At a robot's elbow the cable harness ends in a junction box, with the wrist motors just ahead of it. One part must hold box and harness, and shield them from behind.

Measured from the elbow axis, x to the right, y forward, z up, mm:

- The elbow casting offers a level pad at z 103 with three M8 threads at x 30, 48 and 66, y 177.
- Junction box, 0.7 kg: its body spans x −128 to −24 and z 123 to 187, its back lies at y 111, its M5 screws at x −135 and 3, z 155. They reach 5 past its ears.
- Pipe clamp, 30 wide, 71 high and 58 deep: back at y 111, M6 screws at x 27, z 129 and 181, reaching 6 past its back.
- Allow 200 N of pull from the harness at z 155.
- The pad's screws must be reached from above with the clamp fitted.
- 500 a year; scale and spray.

An upright face and a level pad call for an angle, so this is one S235 sheet of 6 mm with a single bend. Six millimetres gives the clamp's M6 screws their full 6 mm of thread without nuts.

The foot is 66 mm wide and reaches forward to y 188. Its screws then stand 8 mm ahead of the clamp's front, and a 13 mm head clears it by 1.5 mm. The harness pull bends the sheet above the foot: 200 × 46 / 396 = 23 MPa, far below yield.

The bend ends at z 115 and the clamp starts at 119.5, so the clamp lies on flat metal. To the left the shield runs on past the box to about x −155, with its corners cut back. The upper left cut starts at x −120, which covers the box's rounded corner with 1 mm to spare; from −114 it would leave 2 mm of that corner bare. The sheet is laser-cut, bent, tapped, tumbled and powder-coated, with its four threads plugged against the powder.

The part in CadQuery (millimetres):

```python
"""Motor guard."""

import cadquery as cq

CLEAR = {3: 3.4, 4: 4.5, 5: 5.5, 6: 6.6, 8: 9, 10: 11, 12: 13.5, 16: 18, 20: 22}
GUARD_Y, GUARD_Z, GUARD_T, GUARD_SCREWS = 105, 103, 6, [(x, 177) for x in (30, 48, 66)]
GUARD_BOX_AT = (-76, 155)
PIPE_CLAMP_X = 27
PIPE_CLAMP_SCREWS = [(0, -26), (0, 26)]
ELBOW_BOX_EARS = [(-59, 0), (79, 0)]


def about(centres, offsets):
    return [(x + u, y + v) for x, y in centres for u, v in offsets]


GUARD_BOX_SCREWS, PIPE_CLAMP_AT = about([GUARD_BOX_AT], ELBOW_BOX_EARS), (PIPE_CLAMP_X, GUARD_BOX_AT[1])
tab, toe = (14, 80), 188
edge = [(80, 150), (42, 197), (-120, 197), (-156, 152), (-140, 118), (14, 118)]

front, foot = GUARD_Y + GUARD_T, GUARD_Z + GUARD_T
knee = GUARD_Z + 2 * GUARD_T
back_plane = cq.Workplane("XZ", origin=(0, GUARD_Y, 0))

plate = (
    back_plane
    .polyline([(tab[0], knee), (tab[1], knee), *edge]).close()
    .extrude(-GUARD_T)
    .edges("|Y").filter(lambda e: e.Center().x < 0 or e.Center().z > 120)
    .fillet(6)
    .edges("|Y").edges(cq.selectors.NearestToPointSelector((14, GUARD_Y + GUARD_T / 2, 118)))
    .fillet(2)
)

# An upright plate whose foot is bent forward at a radius of its thickness.
bent_foot = (
    cq.Workplane("YZ", origin=(tab[0], 0, 0))
    .polyline([(GUARD_Y, knee + 0.5), (GUARD_Y, GUARD_Z), (toe, GUARD_Z),
               (toe, foot), (front, foot), (front, knee + 0.5)]).close()
    .extrude(tab[1] - tab[0])
    .edges("|X").edges("<Y and <Z")
    .fillet(2 * GUARD_T)
    .edges("|X").edges(cq.selectors.NearestToPointSelector((sum(tab) / 2, front, foot)))
    .fillet(GUARD_T)
)

# foot screws
foot_screws = (
    cq.Workplane("XY", origin=(0, 0, GUARD_Z))
    .pushPoints(GUARD_SCREWS).circle(CLEAR[8] / 2).extrude(GUARD_T)
)

# threads
box_threads = back_plane.pushPoints(GUARD_BOX_SCREWS).circle(5 / 2).extrude(-GUARD_T)
clamp_threads = (
    back_plane
    .pushPoints(about([PIPE_CLAMP_AT], PIPE_CLAMP_SCREWS)).circle(6 / 2).extrude(-GUARD_T)
)

result = plate.union(bent_foot).cut(foot_screws).cut(box_threads).cut(clamp_threads)
```
